A thin plastic cover stands off the side of an unmanned helicopter's frame. This part holds it at one point on each side.

1. Datum: the outer face of the frame's side plate, which is 4 mm thick and has a 6.6 mm hole.
2. The cover's inner face lies 82 mm out, square to the hole's axis. The cover is 2 mm thick there and sits under a 1.6 mm rubber washer.
3. The cover is taken off often, from outside. The shop's standard screw here is M6 × 16.
4. Allow for 100 N sideways at the outer end, from someone leaning on the cover.
5. Outdoor use with engine vibration.
6. 80 a year.

A plain round post does this, turned from 12 mm bar in 6061-T6 and black anodised. It is 82 mm long, the full gap, so the cover is neither pulled in nor pushed out.

Both ends are tapped M6, 14 mm deep. The inner screw passes 4 mm of plate and reaches 12 mm into the post. The outer one passes the washer and the cover and reaches 12.4 mm. Neither bottoms. Against vibration, each tapped hole gets a drop of medium thread-locker, the outer one afresh whenever the cover goes back on. The drop goes down into the hole, and none may touch the cover, whose plastic it can crack. The post is round and has no flats to hold it by, so the inner screw is tightened to 8 N m and the outer one only until its rubber washer is snug. The outer screw then gives way first, and the cover comes off while the post stays on the frame.

100 N at 82 mm is 8.2 N m. Across the tapped root, a 12 mm bar with a 6 mm hole has a section modulus of 159 mm³, so the stress is 52 MPa, far below the alloy's yield. The ends have 0.5 mm chamfers. Since both ends are alike, the post cannot be fitted the wrong way round.

CAD program (FreeCAD, mm):

```python
"""Canopy post."""

import FreeCAD as App
import Part
from FreeCAD import Vector

FRAME_Y, PLATE_T = 80, 4  # inner faces and thickness of the side plates
OUTER_Y = FRAME_Y + PLATE_T
PITCH = {3: 0.5, 4: 0.7, 5: 0.8, 6: 1, 8: 1.25, 10: 1.5, 12: 1.75}
TAP_DRILL = {3: 2.5, 4: 3.3, 5: 4.2, 6: 5, 8: 6.8, 10: 8.5, 12: 10.2}
Z = Vector(0, 0, 1)


def tapped(d, depth, point, way=Z):
    """A tapped hole down from a point whose z looks along way: blind, with the tap drill running on."""
    core, end = TAP_DRILL[d] / 2, depth + 2 * PITCH[d]
    down = way * -1
    thread = Part.makeCylinder(d / 2, depth, point, down)
    drill = Part.makeCylinder(core, end - depth, point + down * depth, down)
    tip = Part.makeCone(core, 0, 0.6 * core, point + down * end, down)
    return thread.multiFuse([drill, tip])


CANOPY_WALL = 2
CANOPY_SCREWS = [(-486, 174, 732), (392, 168, 606), (428, 164, 310)]  # x, distance from the helicopter's middle, and z of the cover's outer face at each screw; this post is at the second
CANOPY_POST = CANOPY_SCREWS[1][1] - CANOPY_WALL - OUTER_Y


def make_spacer(length, d):
    spacer = Part.makeCylinder(d / 2, length)
    rims = [e for e in spacer.Edges if isinstance(e.Curve, Part.Circle)]
    spacer = spacer.makeChamfer(0.5, rims)
    for point, way in ((Vector(0, 0, length), Z), (Vector(0, 0, 0), Z * -1)):
        spacer = spacer.cut(tapped(6, 14, point, way))
    return spacer.removeSplitter()


result = make_spacer(CANOPY_POST, 12)
Part.show(result)
```
